Twenty trays a year carry cables lengthwise under the deck of an outdoor transfer cart. Measured from the middle of its run and from the underside of three 80 mm wide cross members, at -590, 0 and +590 mm, from which it hangs, each tray links two bulkheads whose faces stand at ±1,176 mm; their rubber-lined openings are 110 mm wide and 44 mm high, centred 28 mm below the members, and the rubber stands 3 mm proud. Two 26 mm power cables run to one end and a 14 mm signal cable to the other, all coming up from below between -250 and -575 mm and bending no tighter than 83 mm; they weigh about 2 kg a metre, must not shift or chafe, and water must not stand under them. A 5 mm lamp cable comes in through the bulkhead at the signal cable's end and leaves over the tray's open top about 250 mm on.

A U folded from 2 mm DC01 is stiff enough for 2 kg a metre, and its upright legs weld straight to the cross members. It is 120 mm wide outside and 116 inside, a little more than the bulkhead openings. At 50 mm deep its inner floor lies 48 mm below the members, 2 mm above the openings' lower edge, so cables slide through without catching.

The length of 2,340 mm leaves 6 mm at each bulkhead, room for the rubber's 3 mm lip. On a bare floor the cables would lie on the steel edge at its end, 2 mm above the rubber, and chafe there. So a rubber edge strip with a 2 mm wall is glued over each end of the floor, which leaves 1 mm to the lip. The gap is too narrow to push the strip on from there, so it goes on through the bulkhead's opening before that is lined. It is 100 mm long and sits in the middle of the floor's 110 mm flat, so that water can run off past both its ends.

The cables from below enter through one mouth, 540 x 92 mm, from -150 to -690 mm. With an 83 mm bend, the outermost cables need -167 to -658 mm. Its corners are rounded so that edging can follow them.

Elsewhere the floor has 22 slots of 30 x 8 mm in two rows, at a pitch of 150 mm. They take cable ties and let water out. All openings are laser-cut flat before folding.

The model, in CadQuery:

```python
"""Cable tray. x runs along it from the middle of its run; z = 0 is the underside of its floor, 50 mm below the cross members."""

import cadquery as cq

AXLE_Y = 1750
BULKHEAD_Y = 570
BULKHEAD_T = 8
GROMMET_T = 3
TRAY_W, TRAY_H, TRAY_T, TRAY_R = 120, 50, 2, 3
TRAY_L = 2 * (AXLE_Y - BULKHEAD_Y - BULKHEAD_T / 2 - 2 * GROMMET_T)  # room for the grommet's lip and the edge strip on the floor's end
TRAY_MOUTH, TRAY_MOUTH_Y, TRAY_TIES, TRAY_TIE_PITCH = (540, 92, 15), -420, (30, 8), 150


def folded_channel(length, width, leg, t, r):
    """A folded U along x, its back on z = 0 and its legs up."""
    outer = (
        cq.Workplane("XY")
        .box(length, width, leg, centered=(True, True, False))
        .edges("|X and <Z")
        .fillet(r + t)
    )
    inner = (
        cq.Workplane("XY", origin=(0, 0, t))
        .box(length, width - 2 * t, leg - t, centered=(True, True, False))
        .edges("|X and <Z")
        .fillet(r)
    )
    return outer.cut(inner)


mouth = (
    cq.Workplane("XY", origin=(TRAY_MOUTH_Y, 0, 0))
    .rect(TRAY_MOUTH[0], TRAY_MOUTH[1])
    .extrude(TRAY_T)
    .edges("|Z")
    .fillet(TRAY_MOUTH[2])
)

tie_points = [
    (k * TRAY_TIE_PITCH, y)
    for k in range(-7, 8)
    if abs(k * TRAY_TIE_PITCH - TRAY_MOUTH_Y) > TRAY_MOUTH[0] / 2 + TRAY_TIES[0]
    for y in (-TRAY_W / 4, TRAY_W / 4)
]
ties = cq.Workplane("XY").pushPoints(tie_points).slot2D(*TRAY_TIES).extrude(TRAY_T)  # for cable ties, and to drain

tray = folded_channel(TRAY_L, TRAY_W, TRAY_H, TRAY_T, TRAY_R).cut(mouth).cut(ties)

result = tray
```
